A steel-track frame is made of two halves, welded together along its centreline. Design the left one. Lengths run rearward from the idler's axle, heights from the ground, widths from the centreline.

- Three rollers at 195, 485 and 775, height 114. Their shafts are 140 long with M12 end threads.
- Idler axle at height 178.6, tread 64 wide, middle flange 237 in diameter, recoil 20 rearward.
- The upper chain run's underside is at 290, over skids 20 high.
- An end plate closes the frame at 905.
- On right tracks, a carrier plate is welded on at width 100, heights 170 to 253.
- On left tracks, access to the tensioner at 433, height 211, with a cover on four M5 screws at 98 × 56.
- An idler guard on three M8 bolts at -57, 5 and 67, height 114.
- One track may carry 18.6 kN, half of it on one roller. 40 a year.

One folded plate gives roof, side and roller lip together, so the two halves need only one long seam between them, on the centreline. It is 5 mm S355, 990 mm long, laser-cut and then bent to a 10 mm inside radius.

The roof lies at 267, which leaves the skids 3 mm under the chain. The side stands upright at 100 for the carrier plate and the cover. Below that it steps in at 45 degrees to a lip whose inner face is at 70, where the roller shafts end. With half of 18.6 kN on one roller, each lip takes 4.65 kN, or 78 MPa of bearing on 12 × 5 mm.

The idler's rim stands above the roof, so the roof is slotted 48 mm wide on this half. The slot ends 110 behind the axle, which leaves about 25 mm for recoil. The access opening is 76 × 62 mm, and its four M5 threads are cut in the plate itself. The cut edges are broken by 0.25 mm for paint and hands.

The part in build123d (millimetres):

```python
"""Track side left.

x runs rearward from a point 405 mm behind the idler's axle, y is the height from the ground, and z the width from the centreline.
"""

import math
from collections import defaultdict, namedtuple
from build123d import *

Eye = namedtuple("Eye", "x y r")  # in an outline: a lobe of radius r round a centre
ORIGIN = (0, 0)
EDGE_BREAK = 0.25  # brushed onto the cut edges of plates that are too large for the tumbler, before welding and paint
CLEAR = {3: 3.4, 5: 5.5, 6: 6.6, 8: 9, 10: 11, 12: 13.5, 16: 17.5}
CHAIN_PITCH = 90
SPROCKET_PITCHES = 9
PITCH_RADIUS = CHAIN_PITCH / 2 / math.sin(math.pi / SPROCKET_PITCHES)
LINK_BACK = 27
SHOE_T = 6
GROUSER = 14
WHEEL_HEIGHT = PITCH_RADIUS + LINK_BACK + SHOE_T + GROUSER
IDLER = (-405, WHEEL_HEIGHT)
FRAME_FRONT, FRAME_REAR, FRAME_T, FRAME_HALF, FRAME_TOP, LIP_HALF = -490, 500, 5, 100, 267, 75
FRAME_SECTION = ((FRAME_TOP, 0), (FRAME_TOP, FRAME_HALF), (165, FRAME_HALF), (140, LIP_HALF), (96, LIP_HALF))
ROLLER_HEIGHT = 114
ROLLERS = [(x, ROLLER_HEIGHT) for x in (-210, 80, 370)]
GUARD_BOLTS = [(x, ROLLER_HEIGHT) for x in (-462, -400, -338)]
HATCH_AT, HATCH, HATCH_SCREWS = (28, 211), (118, 82), [(x, y) for x in (-49, 49) for y in (-28, 28)]


def turned(point, angle):
    """A point turned about the origin."""
    c, s = math.cos(math.radians(angle)), math.sin(math.radians(angle))
    return point[0] * c - point[1] * s, point[0] * s + point[1] * c


def heading(a, b):
    return math.degrees(math.atan2(b[1] - a[1], b[0] - a[0]))


def span(a, b):
    return math.dist(a[:2], b[:2])


def outline(*corners):
    """A face through corners: (x, y) is sharp, (x, y, r) is rounded, and an Eye is a lobe that the edges run into."""
    if sum(a[0] * b[1] - b[0] * a[1] for a, b in zip(corners, corners[1:] + corners[:1])) < 0:
        corners = corners[::-1]
    runs = []
    for a, b in zip(corners, corners[1:] + corners[:1]):
        ra, rb = (c.r if isinstance(c, Eye) else 0 for c in (a, b))
        way = Vector(turned((1, 0), heading(a, b) + math.degrees(math.asin((ra - rb) / span(a, b)))))
        out = Vector(way.Y, -way.X)
        runs.append([Vector(a[:2]) + out * ra, Vector(b[:2]) + out * rb, way])
    for corner, before, after in zip(corners, runs[-1:] + runs, runs):
        if len(corner) == 3 and not isinstance(corner, Eye):
            back = corner[2] * math.tan(math.radians(before[2].get_angle(after[2])) / 2)
            before[1], after[0] = before[1] - before[2] * back, after[0] + after[2] * back
    edges = []
    for before, (start, end, way) in zip(runs[-1:] + runs, runs):
        if (start - before[1]).length > 1e-6:
            edges.append(Edge.make_tangent_arc(before[1], before[2], start))
        if (end - start).dot(way) < -1e-6:
            raise ValueError(f"the radii beside {start} run into each other")
        if (end - start).length > 1e-6:
            edges.append(Edge.make_line(start, end))
    return Face(Wire(edges))


def oblong(x0, y0, x1, y1, radius=0):
    return outline(*[(x, y, radius) for x, y in ((x0, y0), (x1, y0), (x1, y1), (x0, y1))])


def centred(width, height, radius=0, at=ORIGIN):
    return oblong(at[0] - width / 2, at[1] - height / 2, at[0] + width / 2, at[1] + height / 2, radius)


def bent(thickness, radius, *path):
    """The section of a folded strip whose metal lies left of the path; a third number is a bend's own inside radius."""
    near, far = [], []
    for k, point in enumerate(path):
        before = heading(*path[max(k - 1, 0):][:2])
        after = heading(*path[min(k, len(path) - 2):][:2])
        turn = (after - before + 180) % 360 - 180
        x, y = turned((0, thickness / math.cos(math.radians(turn / 2))), before + turn / 2)
        inside = point[2] if len(point) > 2 else radius
        near.append((*point[:2], (inside + thickness * (turn > 0)) * bool(turn)))
        far.append((point[0] + x, point[1] + y, (inside + thickness * (turn < 0)) * bool(turn)))
    return outline(*near, *far[::-1])


def holes(diameter, *points, on=Plane.XY):
    with Locations(*[on.location * Pos(*point) for point in points]):
        Hole(diameter / 2)


def through(face, mode=Mode.SUBTRACT):
    extrude(face, 2000, both=True, mode=mode)


def cut_edges(plate):
    """The edges round both skins of a flat or folded plate, without those of its round holes."""
    faces_of = defaultdict(list)
    for face in plate.faces():
        for edge in face.edges():
            faces_of[edge].append(face)
    faces, edges = plate.faces().sort_by(SortBy.AREA), []
    for _ in ("one skin", "the other"):
        skin = [faces.pop()]
        for face in skin:
            for edge, other in [(edge, other) for edge in face.edges() for other in faces_of[edge] if other not in skin]:
                if other.normal_at(edge @ 0.5).dot(face.normal_at(edge @ 0.5)) > 0.999:
                    skin.append(other)
                    faces.remove(other)
                elif not edge.is_closed:
                    edges.append(edge)
    return edges


def dressed(blank, bore=0):
    """A plate with its cut edges broken, for hands, hoses and paint, and the rims of its holes of one bore. Its blank is the plate as it leaves laser and brake."""
    with BuildPart() as plate:
        add(blank)
        rims = plate.edges().filter_by(GeomType.CIRCLE).filter_by(lambda edge: edge.is_closed and abs(2 * edge.radius - bore) < 0.01)
        chamfer([*cut_edges(plate.part), *rims], EDGE_BREAK)
    plate.part.blank = blank
    return plate.part


def shifted(at, *points):
    return [(at[0] + x, at[1] + y) for x, y in points]


with BuildPart() as side:
    extrude(Plane.YZ.offset(FRAME_FRONT) * bent(FRAME_T, 10, *FRAME_SECTION), FRAME_REAR - FRAME_FRONT)
    extrude(Plane.XZ.offset(-FRAME_TOP) * oblong(FRAME_FRONT - 20, -48, IDLER[0] + 110, 48, 10), FRAME_T, mode=Mode.SUBTRACT)  # for the idler
    through(centred(HATCH[0] - 42, HATCH[1] - 20, 10, HATCH_AT))
    holes(5, *shifted(HATCH_AT, *HATCH_SCREWS))
    holes(CLEAR[12], *ROLLERS)
    holes(CLEAR[8], *GUARD_BOLTS)

result = dressed(side.part)
```
